- Backbone of a 500 mm wide rake that a turf robot lowers into the infill.
- Datum: the rake's centre, with x across the robot.
- Below: a stack of two flat steel bars, 440 x 44 and 8 thick together, grips the upper ends of the spring tines. It must clamp evenly and come off to change tines.
- Ends: steel plates with guide bushes are welded on at x = -235 and 235.
- Top: a steel plate for the lifting actuator is welded on from x = -63 to 15.
- Springs, 22 across, stand 42 from the centre line at both ends. Height available: 35.
- If the rake jams on its guides, the actuator pulls up with 1,500 N at x = -24, 42 off the centre line.
- Wet rubber and sand. 120 a year.

The rake needs a stiff, weldable beam with a flat underside. Standard 50 x 30 x 2 tube in S235, sawn to 500 mm, does this without tooling. Its width leaves 6 mm to the springs and its height 5 mm.

In a jam the beam sees 1,500 x 211 x 259 / 470 = 174 N m. With a section modulus of about 2,900 mm³ that is 60 MPa. The offset pull adds some 12 MPa of shear, which a closed section takes easily.

The clamp is held by four M6 cap screws. Each drops through an 11 mm hole in the upper wall, and its head bears on the inside of the lower wall, drilled 6.6. Tightening therefore squeezes only that wall and the bars, and cannot crush the tube.

The holes are at x = -180, -80, 50 and 180. The inner two are uneven because the actuator's plate covers the top between them. The welded carrier is powder-coated. The coating hardly reaches the inside, though, and if left open, the four 11 mm holes let in water and sand, which cannot drain: the screws' heads cover the lower holes, and plastic plugs close the tube's ends. Each upper hole therefore gets a snap-in plastic plug for 11 mm holes in 2 mm sheet once its screw is tight; it comes out again to change tines.

CAD program (build123d, mm):

```python
"""Rake tube."""

from build123d import *

CLEAR = {3: 3.4, 4: 4.5, 5: 5.5, 6: 6.6, 8: 9}
TUBE = 40
TUBE_WALL = 2
TUBE_R = 4
TOOL_LENGTH = 500
RAKE_TUBE = (50, 30)
CLAMP_XS = (-180, -80, 50, 180)
ACCESS_HOLE = 11  # closed by a snap-in plug once the screw is tight
UP = (Align.CENTER, Align.CENTER, Align.MIN)


def tube_section(width, height, wall=TUBE_WALL, radius=TUBE_R):
    with BuildSketch() as sketch:
        RectangleRounded(width, height, radius)
        RectangleRounded(width - 2 * wall, height - 2 * wall, radius - wall, mode=Mode.SUBTRACT)
    return sketch.sketch


length = TOOL_LENGTH
size = RAKE_TUBE
bore = CLEAR[6]
places = [Pos(x, 0) for x in CLAMP_XS]
access = ACCESS_HOLE

with BuildPart() as piece:
    extrude(Plane.YZ * tube_section(*size), length / 2, both=True)
    for place in places:
        with Locations(place):
            Cylinder(bore / 2, 2 * TUBE, mode=Mode.SUBTRACT)
            if access:
                Cylinder(access / 2, TUBE, align=UP, mode=Mode.SUBTRACT)

result = piece.part
```
